- Seven leads leave a robot's connection box through a window in a cast wall. Close the window round them against dust and splashes.
- Window: 170 × 40 mm with 12 mm corners, as cast, in a wall 14 mm thick.
- Leads, in one row along the window's middle line, from its centre: 9 mm at +66, 14 mm at +44, 14 mm at +22, 10 mm at 0, 14 mm at −22, 11 mm at −44 and 12 mm at −66.
- The leads come with their plugs already on, so they can't be threaded through small holes.
- Clamp bars in the box, 30 mm from the window, take all pull. At the window the leads still twist by about 7° either way.
- 600 a year are needed.

An as-cast window varies in size, so the closure has to give. I cut it from 10 mm NBR sheet, 172 × 42 mm with 13 mm corners. That is 1 mm too large on every side, so it holds itself in the window by its own squeeze, without screws or a machined groove. At 10 mm it also stays within the 14 mm wall.

Each hole has its lead's own diameter. Between two 14 mm leads 8 mm of rubber remains, and above and below them 14 mm.

As the plugs are already on, the fitter slits the rubber to each hole with a knife and lays the leads in from the side. The squeeze in the window then closes the slits. The clamp bars take the pull, so the grommet only has to seal and to give with a few degrees of twist.

The model, in build123d:

```python
"""Box grommet. Closes the connection box's wall round the leads; it is slit to each hole with a knife."""

import math
from build123d import *

HARNESS = {"signal": (66, 9), 1: (44, 14), 2: (22, 14), "user": (0, 10), 3: (-22, 14), 4: (-44, 11), "air": (-66, 12)}  # each lead's place in the bars, and its diameter
BULKHEAD_WINDOW = (170, 40, 12)
GROMMET = (76, 66, 10)


def corner_arc(before, p, after):
    """Start, middle and end of the arc that rounds the corner p."""
    at = Vector(*p[:2])
    if len(p) < 3 or not p[2]:
        return [at]
    a, b = ((Vector(*q[:2]) - at).normalized() for q in (before, after))
    half = math.radians(a.get_angle(b)) / 2
    return [at + a * (p[2] / math.tan(half)), at + (a + b).normalized() * (p[2] / math.sin(half) - p[2]), at + b * (p[2] / math.tan(half))]


def outline(points):
    """A face through corners (x, y) or (x, y, radius)."""
    if sum(a[0] * b[1] - a[1] * b[0] for a, b in zip(points, [*points[1:], points[0]])) < 0:
        points = points[::-1]
    arcs = [corner_arc(*three) for three in zip([points[-1], *points], points, [*points[1:], points[0]])]
    edges = []
    for arc, following in zip(arcs, [*arcs[1:], arcs[0]]):
        edges += [Edge.make_three_point_arc(*arc)] if len(arc) > 1 else []
        edges.append(Edge.make_line(arc[-1], following[0]))
    return Face(Wire(edges))


def rounded(at, w, h, r, angle=0):
    with BuildSketch() as sketch:
        with Locations(at):
            if 2 * r < h:
                RectangleRounded(w, h, r, rotation=angle)
            else:
                SlotOverall(w, h, rotation=angle)
    return sketch.sketch


def plate(shape, thickness, *holes):
    """A flat piece with round holes, each set given as (diameter, places)."""
    shape = outline(shape) if isinstance(shape, list) else shape
    with BuildPart() as part:
        with BuildSketch():
            add(shape)
            for d, places in holes:
                with Locations(*places):
                    Circle(d / 2, mode=Mode.SUBTRACT)
        extrude(amount=thickness)
    return part.part


w, h, r = BULKHEAD_WINDOW

result = plate(rounded((0, 0), w + 2, h + 2, r + 1), GROMMET[2], *[(d, [(x, 0)]) for x, d in HARNESS.values()])  # without the slits
```
